- Foot joint of a cargo drone's landing gear: it stands a leg on a skid.
- Skid: a round aluminium tube, 35 mm outside with a 1.5 mm wall, that runs straight through the joint. Datum: its axis.
- Leg: also 35 mm round, square to the skid, its axis crossing the skid's. It leans 22° from upright.
- The ground is 22 mm below the skid's axis, and the joint must not touch it. The skid stands on rubber caps at its two ends; the nearer one begins 198 mm from the leg's axis.
- Load: 3.2 kN upright between leg and skid in a hard landing, 1.2 kN of it across the leaning leg, while the leg bends and the skid scrapes sideways.
- Neither tube may be drilled here, and a damaged one must come out with hand tools.
- Mud, stones, frost. 200 a year.

Undrilled tubes have to be clamped. One 2 mm slit runs along the top of the skid's bore and up through the leg's socket, so two M4 bolts in the corners between the tubes tighten both. Loosening the same two frees either tube.

The bores are 35.3 mm. The body round the skid is 42 mm across, so it is 1 mm clear of the ground while the skid is straight; that limits the wall there to 3.35 mm. It is 70 mm long, to steady the leg along the skid. The leg enters 48 mm and stands on a floor 20 mm from the skid's axis, so landing loads go down through solid contact and not through friction.

With the skid on its caps alone, a hard landing uses up that 1 mm. Even if the leg holds the skid level at the joint, the skid bends by 3200 x 198³ / (3 x 69 000 x 22 200) = 5.4 mm between joint and cap, so the joint would strike the ground. The skid's designer is therefore asked for a clamped PA12 shoe, 44 mm outside and 40 mm long, against each end of the joint, with its slit and screw on top; between the two the skid bends less than 0.1 mm. The joint's ends are flat and its bolt ears stop 3 mm short of them, so the shoes sit close. They scrape in the joint's place, and are renewed once 0.5 mm has worn off. Without them the joint does not stay off the ground as it must, so it is not to be made until the skid has them. With shoes on, the skid slides out only once their clamps are loosened too.

Crossing bores, a slit and bolt ears in one piece suit powder printing, and 200 a year do not justify a mould with cores. PA12 is tough enough for stones and gives a little when the leg bends.

The part in OpenSCAD (millimetres):

```openscad
// Skid tee. The skid's axis is x, and the leg runs up +y.

$fn = 180;
eps = 0.01;

CLEAR_4 = 4.5;  // clearance hole of an M4 bolt
LEAD = 0.5;  // lead-in chamfer of seats and spigots
LEG_D = 35;
TEE_WALL = 3.5;
TEE_PLAY = 0.3;
TEE_WEB = 15;
TEE_SLIT = 2;
TEE_EAR = 5.5;

run = LEG_D;
branch = LEG_D;
length = 70;
floor_y = 20;
reach = 68;

// The two bolts in the corners between run and branch
bolt_x = branch / 2 + TEE_WALL + TEE_EAR;
bolt_y = run / 2 + TEE_WALL + TEE_EAR;
bolts = [for (s = [1, -1]) [s * bolt_x, bolt_y]];


// A slot between two centres
module slot(a, b, d) {
    hull()
        for (p = [a, b])
            translate(p) circle(d = d);
}

// A round seat with its lead-in, sunk along -z from the origin
module seat(d, depth) {
    r = d / 2;
    rotate_extrude()
        polygon([
            [0, -depth], [r, -depth], [r, -LEAD],
            [r + LEAD + eps, eps], [0, eps]
        ]);
}

// A round bore along z with a lead-in at both ends
module through_bore(d, l) {
    r = d / 2;
    h = l / 2;
    rotate_extrude()
        polygon([
            [0, -h - eps], [r + LEAD + eps, -h - eps], [r, -h + LEAD],
            [r, h - LEAD], [r + LEAD + eps, h + eps], [0, h + eps]
        ]);
}

// The webs that carry the bolts
module webs() {
    linear_extrude(TEE_WEB, center = true)
        for (bolt = bolts) {
            slot([0, 0.6 * reach], bolt, 2 * TEE_EAR);
            slot(0.2 * bolt, bolt, 2 * TEE_EAR - 1);
        }
}

// The run lies along x and the branch in the xy plane
module tee_body() {
    difference() {
        union() {
            rotate([0, 90, 0])
                cylinder(r = run / 2 + TEE_WALL, h = length, center = true);
            rotate([-90, 0, 0])
                cylinder(r = branch / 2 + TEE_WALL - 0.2, h = reach);
            webs();
        }
        rotate([0, 90, 0])
            through_bore(run + TEE_PLAY, length);
        translate([0, reach, 0])
            rotate([-90, 0, 0])
                seat(branch + TEE_PLAY, reach - floor_y);
        for (bolt = bolts)
            translate(bolt)
                cylinder(d = CLEAR_4, h = TEE_WEB + 2 * eps, center = true);
    }
}

difference() {
    tee_body();
    translate([-length, 0, -TEE_SLIT / 2])
        cube([2 * length, 2 * reach, TEE_SLIT]);
}
```
